Behind the removable rear panel of an outdoor robot, something must hold and insulate two copper charging strips, and also serve as the panel's foot. The chassis plate has two 10 mm holes, 105 mm to each side of the middle, into which pegs on the foot must drop. From the plate's top and the line of those holes, the strips' backs lie 43 mm up and 21 mm rearward, and 83 mm up and 25.6 mm rearward. Each strip is 100 × 14 × 8 mm, with M3 threads 4.8 mm deep at its middle and 35 mm to each side. A cable lug sits on the middle thread. The panel is 3 mm thick, bowed, and leans back about 6°; its inner face is 24 mm rearward at the lower strip. The part is glued to that face, and the panel's upper edge leans forward on a stop about 210 mm above the plate's top. The strips carry 54.6 V and 15 A, and a dock's springs press on them. Fifty a year.

Both jobs sit at the same place, so one block does them: the dock's push passes from the strips into the block, and about 70% of it through the pegs into the plate. The pegs can't keep the block from tipping: with the push 63 mm up on average and the panel's stop at 210 mm, the other 63 / 210 = 30% goes through the glue and the panel to that stop. The block is printed in ASA, which insulates and stands the weather, and its rear face follows the panel's bow and lean, which would be awkward to mill.

Each strip lies in a pocket about 1 to 3 mm deep with 0.3 mm of play, and the pocket's floor takes the dock's push. Against sideways drag the two screws act first, as they have only 0.2 mm of play in their 3.4 mm holes; the pocket's sides help only after that. Under the screws 8 mm of plastic remains. An M3 × 12 then reaches 4 mm into the copper and can't bottom. A 24 × 11 mm slot leaves the middle open, so the lug lies on the copper itself and no plastic creeps in the current's path.

The foot is 234 mm wide to reach past both holes and narrows to 124 mm at the top. Two M5 inserts take screws whose heads are the pegs.

CAD program (FreeCAD, mm):

```python
"""Contact block. Insulates the charging contacts, and is the rear panel's foot.
Drawn where it sits in the robot: x to the right, y forward, z up from the ground. The plate's top is z = 85, and the line of its holes y = -544."""

import FreeCAD as App
import Part
from FreeCAD import Vector

BASE = dict(  # the last two columns at the rear, on the right
    rings=[
        [(379, -498, 65), (189, -564, 65)],  # under the hem
        [(412, -528, 440), (202, -604, 440)],  # shoulder
    ],
    column_blends=[110, 200],
)
WALL = 3  # formed shells
PANEL_BOND = 0.14
FAR = 700  # beyond any panel
CONTACT, CONTACT_Z, CONTACT_Y, CONTACT_SCREWS = (100, 14, 8), (128, 168), -565, (-35, 35)
CONTACT_STEP = -4.6
DOOR_SCREW = (105, -544)
TAB = 8  # a boss under its screw
CLEAR = {3: 3.4}  # ISO 273 medium
INSERT_D = 6
INSERT_LENGTH = 8
FLOOR_Z = 85


def poles(p):
    """The Bezier poles of a cubic through four evenly spaced points."""
    return [
        p[0],
        p[1] * 3 - p[0] * (5 / 6) - p[2] * 1.5 + p[3] * (1 / 3),
        p[2] * 3 - p[3] * (5 / 6) - p[1] * 1.5 + p[0] * (1 / 3),
        p[3],
    ]


def rear_wall(depth):
    """The right half of the base's rear surface, moved inward by depth."""
    start = BASE["column_blends"][0] / sum(BASE["column_blends"])
    outside = Part.BezierSurface()
    outside.increase(2, 1)
    for v, ring in enumerate(BASE["rings"], 1):
        a, b = [Vector(*p) for p in ring]
        for u, p in enumerate([a + (b - a) * start, b, Vector(0, b.y, b.z)], 1):
            outside.setPole(u, v, p)

    thirds = (0, 1 / 3, 2 / 3, 1)
    net = [[outside.value(u, v) + outside.normal(u, v) * depth for u in thirds] for v in thirds]
    columns = [poles(column) for column in zip(*[poles(row) for row in net])]
    inside = Part.BezierSurface()
    inside.increase(3, 3)
    for u, column in enumerate(columns, 1):
        for v, p in enumerate(column, 1):
            inside.setPole(u, v, p)
    return inside.toShape()


def hull(depth):
    """The space in front of the rear wall, less depth."""
    right = rear_wall(depth)
    forward = Vector(0, 100, 0)
    faces = []
    for wall in (right, right.mirror(Vector(0, 0, 0), Vector(1, 0, 0))):
        faces += [wall, wall.translated(forward)]
        # the edge at x = 0 joins the two halves
        faces += [e.extrude(forward) for e in wall.Edges if abs(e.CenterOfMass.x) > 1]
    shell = Part.makeCompound(faces)
    shell.sewShape()
    return Part.makeSolid(shell)


def oval(size, z):
    """A slot right through, along y."""
    r = size[1] / 2
    x = size[0] / 2 - r
    wire = Part.Wire([
        Part.LineSegment(Vector(-x, 0, z - r), Vector(x, 0, z - r)).toShape(),
        Part.Arc(Vector(x, 0, z - r), Vector(x + r, 0, z), Vector(x, 0, z + r)).toShape(),
        Part.LineSegment(Vector(x, 0, z + r), Vector(-x, 0, z + r)).toShape(),
        Part.Arc(Vector(-x, 0, z + r), Vector(-x - r, 0, z), Vector(-x, 0, z - r)).toShape(),
    ])
    return Part.Face(wire).extrude(Vector(0, -FAR, 0))


def pane(size, radius, grow, y, z):
    """A pocket with rounded corners, from y to the rear."""
    length, height = size[0] + 2 * grow, size[1] + 2 * grow
    box = Part.makeBox(length, FAR, height, Vector(-length / 2, y - FAR, z - height / 2))
    corners = [e for e in box.Edges if e.BoundBox.YLength > FAR / 2]
    return box.makeFillet(radius + grow, corners)


half, back = DOOR_SCREW[0] + 12, DOOR_SCREW[1] + 10
right = [(half, FLOOR_Z), (half, FLOOR_Z + 20), (62, CONTACT_Z[1] + 18)]
points = [Vector(x, back, z) for x, z in right] + [Vector(-x, back, z) for x, z in reversed(right)]
profile = Part.Face(Part.makePolygon(points + points[:1]))
block = profile.extrude(Vector(0, -FAR, 0)).common(hull(WALL + PANEL_BOND))

for k, z in enumerate(CONTACT_Z):
    y = CONTACT_Y + k * CONTACT_STEP
    block = block.cut(pane(CONTACT, 3, 0.3, y, z))
    block = block.cut(oval((24, 11), z))
    for x in CONTACT_SCREWS:
        block = block.cut(Part.makeCylinder(CLEAR[3] / 2, FAR, Vector(x, 0, z), Vector(0, -1, 0)))
        block = block.cut(Part.makeCylinder(12 / 2, FAR, Vector(x, y + TAB, z), Vector(0, 1, 0)))

# Seats for heat-set inserts, with room for the screws' tips
for x in (DOOR_SCREW[0], -DOOR_SCREW[0]):
    block = block.cut(Part.makeCylinder(INSERT_D / 2, INSERT_LENGTH + 4, Vector(x, DOOR_SCREW[1], FLOOR_Z)))

result = block
Part.show(result)
```
